This fixed foot carries the turning body of an indoor pan-tilt head, hung from a ceiling or stood on a shelf by four M6 bolts on a 120 mm square; 3,000 are needed a year. Measured from the pan axis and the mounting face, a 20 mm spindle with a 4 mm key toward +X is clamped in it between a 25 mm collar at height 39 and a 30 mm washer at 28.5, and a limit ring sits at height 37 round a 30 mm pilot, with M3 screws at radius 24 and 90, 225 and 315 degrees. A socket cover 100 mm wide closes the +Y side out to y = 68, with side screws at y = 38, height 27.5, a flat cover closes the underside at height 3.5 with M3 screws at (±28.5, -28.5) and (±40.3, 25), wires run from the spindle's bore to the sockets through a clip whose M3 screw enters at (19.5, 23), height 12.7, an earth lug is held by an M3 screw at (28, 14), height 22, and the proof load tips the spindle with 12.6 N m.

The shape is a hollow drum on a flange, with posts and ribs inside. At 3,000 a year that suits die casting in A380, in two halves that part vertically, so the drum's sides lean 2.5 degrees.

The flange is 139 mm square, which leaves 9.5 mm outside each bolt's centre. It is 6 mm deep but hollowed by 3.5, so its skin stays close to the drum's 2.7 mm wall. Full-depth bosses stand round the bolt holes, so that the bolts do not bend the skin.

The 12.6 N m enters through the central boss. Four ribs tie the boss to the drum wall. Its top carries 0.4 mm of stock and is faced, then bored to 20 mm and broached, because the spindle stands only as square as that face.

The drum is open toward +Y for the wires. Shallow rebates at its sides take the socket cover's ears. The posts for the bottom cover are webbed to the wall.

The model, in build123d:

```python
"""Base."""

import math
from collections import namedtuple
from dataclasses import dataclass
from functools import cache
from build123d import *

CORE_DRAFT = 1.5
ROOT_R = 0.6
STOCK = 0.4
FLANGE, FLANGE_T, FLANGE_R = 139, 6, 10
MOUNT_PITCH, MOUNT_D = 120, 7  # for M6
MOUNT_RIM_D, MOUNT_RIM_H = 12, 0.6
DRUM_D, DRUM_TOP, DRUM_DRAFT, DRUM_BACK, DRUM_BLEND = 102, 37, 2.5, 43, 3
BASE_WALL, RECESS = 2.7, 3.5
ARCH_W, ARCH_Y = 91, 31.5  # cable way into the connector cover
BOSS_D, BOSS_TOP = 30, 39  # spindle boss, pilot of the pan ring
COVER_W = 100
COVER_T = 1.21
COVER_EAR = (33.5, 20.5, 34)  # front end, foot and top of the ears
COVER_SCREW = (38, 27.5)
FLOOR_SCREWS = [(s * x, y) for x, y in ((28.5, -28.5), (40.3, 25)) for s in (1, -1)]
EARTH_AT = (28, 14, 22)
BASE_CLIP = (28, 23, 8.7)  # where the harness is gripped
RING_SCREW_R, RING_SCREWS = 24, (90, 225, 315)  # uneven, so that the ring fits one way only
WALL = 3.5  # of the turning body, over the spindle's main bearing
SEAT_Z = 70.5
Bearing = namedtuple("Bearing", "bore outer width inner_ring")
MAIN = Bearing(20, 32, 7, 23.8)
SHAFT_D = MAIN.bore
NUT_T = 6
LOCK_WASHER = (21, 30, 1.5)  # conical; it keeps the hub pressed on the collar, at about 55 MPa, when the faces bed in
KEY_W = 4
SEAT_L, PLAY = 10.5, 0.02
HUB_KEYWAY = KEY_W + PLAY
CLIP_BORE = 6.4
CLIP_T = 0.8
CLIP_REACH = 8.5
NEAR = -WALL - MAIN.width  # foot of the main bearing


@dataclass(frozen=True, eq=False)
class Stage:
    """The drive on the spindle, inside the turning body. The base takes only its seat from here, measured from SEAT_Z."""

    plane: Plane
    collar_l: float
    gearhead: float
    finger_angle: float
    finger_r: float  # inner face
    finger_w: tuple  # at the root and at the tip
    finger_l: tuple  # from the bend to the narrow part and to the tip
    pin_angle: float
    pin_r: float

    seat = property(lambda s: NEAR - s.collar_l - SEAT_L)  # the face that the lock washer bears on
    nut = property(lambda s: s.seat - LOCK_WASHER[2])
    start = property(lambda s: s.nut - NUT_T - 0.5)
    lever_r = property(lambda s: s.pin_r + 2)
    post_r = property(lambda s: s.lever_r + 3.3)


def polar(r, angle):
    return (r * math.cos(math.radians(angle)), r * math.sin(math.radians(angle)))


def slope(angle):
    return math.tan(math.radians(angle))


PAN = Stage(Plane((0, 0, SEAT_Z), (1, 0, 0), (0, 0, 1)), collar_l=SEAT_Z + NEAR - BOSS_TOP, gearhead=50,
            finger_angle=-90, finger_r=38, finger_w=(5.5, 5), finger_l=(2.5, 4.2), pin_angle=0, pin_r=26)
FOOT = (Align.CENTER, Align.CENTER, Align.MIN)
PITCH = {2: 0.4, 3: 0.5, 4: 0.7}
Drilling = namedtuple("Drilling", "at along d depth thread ream", defaults=(0, False))


def tapped(at, along, size, length, through=False):
    return Drilling(Vector(at), Vector(along), size, length + (3.6 if through else 2.4), length + 1.4 * through)


@cache
def hole_shape(d, depth, thread):
    """A drilled hole along +Z, depth to the drill's point, with its thread at the major diameter."""
    core = d - PITCH[d] if thread else d
    mouth = [(d, -0.2), (d, thread), (core, thread)] if thread else [(d, -0.2)]
    with BuildPart() as hole:
        lathe([(0, -0.2), *mouth, (core, depth - 0.3 * core), (0, depth)])
    return hole.part


def drill(holes):
    add([Plane(hole.at, z_dir=hole.along) * hole_shape(hole.d, hole.depth, hole.thread) for hole in holes], mode=Mode.SUBTRACT)


def post(foot, along, d, height, draft=CORE_DRAFT, mode=Mode.ADD):
    """A drafted round boss or cored hole, d across at its foot."""
    with Locations(Plane(foot, z_dir=along)):
        Cone(d / 2, d / 2 - height * slope(draft), height, align=FOOT, mode=mode)


def lathe(profile, mode=Mode.ADD, plane=Plane.XY):
    """Revolves a list of (diameter, z) about the plane's Z."""
    with BuildSketch(Plane(plane.origin, plane.x_dir, -plane.y_dir)) as section:
        Polygon(*[(d / 2, z) for d, z in profile], align=None)
    revolve(section.sketch, Axis(plane.origin, plane.z_dir), mode=mode)


def roots(part, plane):
    """The inside corners where walls, bosses and ribs rise from a plane."""
    lying = [edge for edge in part.edges() if all(abs(plane.to_local_coords(edge @ t).Z) < 1e-4 for t in (0, 0.3, 0.6, 1))]
    return [edge for edge in lying if part.is_inside(edge @ 0.5 + plane.z_dir * 0.02, 0.005)]


def seat_profile(d, shoulder, mouth, lead=0.5):
    way = math.copysign(1, mouth - shoulder)
    return [(0, shoulder), (d, shoulder), (d, mouth - way * lead), (d + 2 * lead, mouth), (0, mouth)]


KEYWAY_REACH = SHAFT_D / 2 + KEY_W / 2 + 0.2


def broach(plane, length):
    with Locations(plane):
        Box(KEYWAY_REACH, HUB_KEYWAY, length, align=(Align.MIN, Align.CENTER, Align.MIN), mode=Mode.SUBTRACT)


def face_off(plane, places, d):
    """Takes the stock off round faces that lie in a plane."""
    with Locations(*[plane.location * Pos(*at) for at in places]):
        Cylinder(d / 2, 2 * STOCK, align=FOOT, mode=Mode.SUBTRACT)


BOSS_FOOT = SEAT_Z + PAN.seat
CEILING = DRUM_TOP - BASE_WALL
CLIP_POST = tuple(Vector(BASE_CLIP) + (-CLIP_REACH, 0, CLIP_BORE / 2 + CLIP_T))
REBATE_X = COVER_W / 2 - COVER_T
MOUNT_HOLES = [(x * MOUNT_PITCH / 2, y * MOUNT_PITCH / 2) for x in (1, -1) for y in (1, -1)]
BASE_HOLES = [
    *[tapped((x, y, RECESS), (0, 0, 1), 3, 6.5) for x, y in FLOOR_SCREWS],
    *[tapped((s * REBATE_X, *COVER_SCREW), (-s, 0, 0), 3, 8, through=True) for s in (1, -1)],
    *[tapped((*polar(RING_SCREW_R, a), DRUM_TOP), (0, 0, -1), 3, 7, through=True) for a in RING_SCREWS],
    tapped(EARTH_AT, (0, 0, 1), 3, 6.5),
    tapped(CLIP_POST, (0, 0, 1), 3, 7.5),
]


def drum_outline(d, back):
    with BuildSketch() as shape:
        with BuildLine():
            CenterArc((0, 0), d / 2, 180, 180)
            Polyline((d / 2, 0), (d / 2, back), (-d / 2, back), (-d / 2, 0))
        make_face()
    return shape.sketch


def drum(d, back, z, height):
    with BuildPart() as block:
        extrude(Plane.XY.offset(z) * drum_outline(d, back), height, dir=(0, 0, 1))
        draft(block.faces().filter_by(Plane.XY, reverse=True), Plane.XY.offset(z), DRUM_DRAFT)
    return block.part


@cache
def base_room():
    """The hollow under the drum, open toward the connector cover."""
    inside = DRUM_D - 2 * BASE_WALL + 2 * FLANGE_T * slope(DRUM_DRAFT)
    with BuildPart() as room:
        add(drum(inside, ARCH_Y, 0, CEILING))
        fillet([e for e in room.edges().group_by(Axis.Z)[-1] if e.center().Y < ARCH_Y - 5], 1.5)
        with BuildSketch():
            with Locations((0, DRUM_BACK - 10)):
                Rectangle(ARCH_W, 26)
        extrude(amount=CEILING, taper=CORE_DRAFT)
    return room.part


def base_recess():
    """Under the flange."""
    with BuildPart() as recess:
        with BuildSketch():
            RectangleRounded(FLANGE - 6, FLANGE - 6, FLANGE_R - 3)
        extrude(amount=RECESS, taper=5)
        fillet(recess.edges().group_by(Axis.Z)[-1], 1)
    return recess.part


def base_cored_holes():
    with BuildPart() as holes:
        for x, y in MOUNT_HOLES:
            post((x, y, FLANGE_T + MOUNT_RIM_H), (0, 0, -1), MOUNT_D + 0.4, FLANGE_T + MOUNT_RIM_H, 2.5)
        post((0, 0, BOSS_TOP + STOCK), (0, 0, -1), SHAFT_D - 0.6, SEAT_L + STOCK, 2)
    return holes.part


@cache
def base_casting():
    with BuildPart() as base:
        with BuildSketch():
            RectangleRounded(FLANGE, FLANGE, FLANGE_R)
        extrude(amount=FLANGE_T, taper=2)
        fillet(base.edges().group_by(Axis.Z)[-1], 1)
        add(drum(DRUM_D, DRUM_BACK, FLANGE_T, DRUM_TOP - FLANGE_T))
        fillet([e for e in base.edges().group_by(Axis.Z)[-1] if e.center().Y < ARCH_Y], 3)
        fillet([e for e in base.edges() if abs(e.center().Z - FLANGE_T) < 0.01 and abs(e.center().X) < DRUM_D / 2 + 1 and -DRUM_D / 2 - 1 < e.center().Y < ARCH_Y], DRUM_BLEND)
        for side in (1, -1):  # rebates for the ears of the connector cover
            with BuildSketch(Plane.XY.offset(COVER_EAR[1] - 0.3)):
                with Locations((side * (REBATE_X + 5), COVER_EAR[0] - 0.3 + 10)):
                    Rectangle(10, 20)
            extrude(amount=20, taper=-0.5, mode=Mode.SUBTRACT)
        add(base_recess(), mode=Mode.SUBTRACT)
        add(base_room(), mode=Mode.SUBTRACT)
        down = (0, 0, -1)
        for x, y in MOUNT_HOLES:
            post((x, y, RECESS), down, 16, RECESS, 5)
            post((x, y, FLANGE_T), (0, 0, 1), MOUNT_RIM_D, MOUNT_RIM_H, 45)
        post((0, 0, DRUM_TOP), (0, 0, 1), BOSS_D, BOSS_TOP + STOCK - DRUM_TOP, 3)
        post((0, 0, CEILING), down, LOCK_WASHER[1] + 1.5, CEILING - BOSS_FOOT, 2)
        for x, y in FLOOR_SCREWS:  # posts, each tied to the wall by a web
            post((x, y, CEILING), down, 6.8, CEILING - RECESS, 1)
            with BuildSketch(Plane((x, y, CEILING), (x, min(y, 0), 0), down)):
                Rectangle(9, 2.8, align=(Align.MIN, Align.CENTER))
            extrude(amount=CEILING - FLANGE_T, taper=1)
        for angle in RING_SCREWS:
            post((*polar(RING_SCREW_R, angle), CEILING), down, 7, 4.3, 3)
        post((*EARTH_AT[:2], CEILING), down, 7.6, CEILING - EARTH_AT[2])
        post((*CLIP_POST[:2], CEILING), down, 7.6, CEILING - CLIP_POST[2])
        for angle in (0, 180, 250, 290):  # ribs from the boss to the wall
            with BuildSketch(Plane((0, 0, CEILING), (*polar(1, angle), 0), down)):
                with Locations((30.3, 0)):
                    Rectangle(35.4, 2.4)
            extrude(amount=3.5, taper=3)
        fillet(roots(base.part, Plane.XY.offset(CEILING).reverse()), ROOT_R)
        add(base_cored_holes(), mode=Mode.SUBTRACT)
    return base.part


with BuildPart() as base:
    add(base_casting())
    face_off(Plane.XY.offset(BOSS_TOP), [(0, 0)], BOSS_D)
    lathe(seat_profile(SHAFT_D, BOSS_FOOT - 1, BOSS_TOP), Mode.SUBTRACT)
    broach(Plane.XY.offset(BOSS_FOOT), SEAT_L)
    drill(BASE_HOLES)

result = base.part
```
